A toy battle robot wins by pushing, and its two driven tyres are all the grip it has. Each carries only about 0.36 N on a smooth, dry table top and should push with nearly as much.

The wheel's axis runs 21.6 mm above the table. The rim is 14 mm wide, with a seat of 27.4 mm diameter between two flanges of 30.2 mm diameter, each 1.3 mm wide. The tyre must not slip round on the rim at 22 N mm, yet pupils must be able to fit and remove it with their fingers. It should not stand out past the rim's faces. We need 40,000 a year, with a tread that looks the part.

With so little weight on it, grip has to come from a soft material, so the tyre is TPE, with friction on a table estimated at about 1. It is 43.2 mm across and 14 mm wide. The tread is crowned by 0.8 mm, so its middle always touches.

Two beads of 26.8 mm bore stretch 2 % onto the seat, which pushes them out by 0.3 mm in radius. The lips over the flanges are moulded only 0.03 mm too small in radius and move out with the beads, so they stand about 0.2 mm clear and add no grip. Whether the beads alone hold 22 N mm is to be tested. To fit it, a pupil stretches the beads over 30.2 mm, which is 13 %. Between the beads the tyre is hollow, with a 2.8 mm wall, so a light robot can still flatten it a little.

Each side has 24 grooves, 2.6 mm wide and 1.5 mm deep, staggered by half a pitch. They leave a continuous 2.2 mm rib in the middle, which keeps the rolling smooth and takes the mould's parting line. At least about 1.1 mm of wall remains under them.

The moulding is stripped off its core by stretching, which spares a collapsing core.

CAD program (FreeCAD, mm):

```python
"""Tyre. Its beads are stretched 2 % onto the rim's seat, which lifts its lips just clear of the flanges."""

import math

import FreeCAD as App
import Part
from FreeCAD import Vector

WHEEL_W = 14.0
TYRE_D, TYRE_CROWN, TYRE_SHOULDER, TYRE_WALL, TYRE_STRETCH = 43.2, 0.8, 0.6, 2.8, 0.3
GROOVES = 24
GROOVE_W = 2.6
GROOVE_DEPTH = 1.5
TREAD_RIB = 2.2
RIM_D = 30.2
RIM_SEAT_D = 27.4
RIM_FLANGE = 1.3
PRESS = 0.06

w, r, edge = WHEEL_W / 2, TYRE_D / 2, TYRE_D / 2 - TYRE_CROWN
flange, seat, bead = (RIM_D - PRESS) / 2, RIM_SEAT_D / 2 - TYRE_STRETCH, w - RIM_FLANGE - 0.15
origin, x_axis, z_axis = Vector(0, 0, 0), Vector(1, 0, 0), Vector(0, 0, 1)

# The shoulder's arc touches the crown's arc and the side wall
crown_r = (TYRE_CROWN**2 + w**2) / (2 * TYRE_CROWN)
crown_x = r - crown_r
shoulder_z = w - TYRE_SHOULDER
shoulder_x = crown_x + math.sqrt((crown_r - TYRE_SHOULDER)**2 - shoulder_z**2)
touch = math.atan2(shoulder_z, shoulder_x - crown_x)
middle = (touch + math.pi / 2) / 2
shoulder = [(crown_x + crown_r * math.cos(touch), crown_r * math.sin(touch)),
            (shoulder_x + TYRE_SHOULDER * math.cos(middle), shoulder_z + TYRE_SHOULDER * math.sin(middle)),
            (shoulder_x, w)]
half = [(shoulder_x, w), (flange + 0.15, w), (flange, bead + 0.7), (flange, bead), (seat, bead), (seat, w - TYRE_WALL - 0.8),
        (flange, w - TYRE_WALL - 0.8), (r - TYRE_WALL - 1.5, w - TYRE_WALL), (r - TYRE_WALL, w - TYRE_WALL - 1.5)]

upper = [Vector(x, 0, z) for x, z in shoulder]
lower = [Vector(x, 0, -z) for x, z in reversed(shoulder)]
inside = Part.makePolygon([Vector(x, 0, z) for x, z in half] + [Vector(x, 0, -z) for x, z in reversed(half)])
carcass = Part.Wire([Part.Arc(lower[-1], Vector(r, 0, 0), upper[0]).toShape(),
                     Part.Arc(*upper).toShape(),
                     *inside.Edges,
                     Part.Arc(*lower).toShape()])
tyre = Part.Face(carcass).revolve(origin, z_axis, 360)

profile = [(r + 1, TREAD_RIB / 2), (r - GROOVE_DEPTH, TREAD_RIB / 2), (edge - GROOVE_DEPTH, w + 0.1), (r + 1, w + 0.1),
           (r + 1, TREAD_RIB / 2)]
groove = Part.Face(Part.makePolygon([Vector(x, -GROOVE_W / 2, z) for x, z in profile])).extrude(Vector(0, GROOVE_W, 0))
turned = groove.rotated(origin, x_axis, 180)
grooves = []
for i in range(GROOVES):
    angle = i * 360 / GROOVES
    grooves.append(groove.rotated(origin, z_axis, angle))
    grooves.append(turned.rotated(origin, z_axis, angle + 180 / GROOVES))

result = tyre.cut(grooves).removeSplitter()
Part.show(result)
```
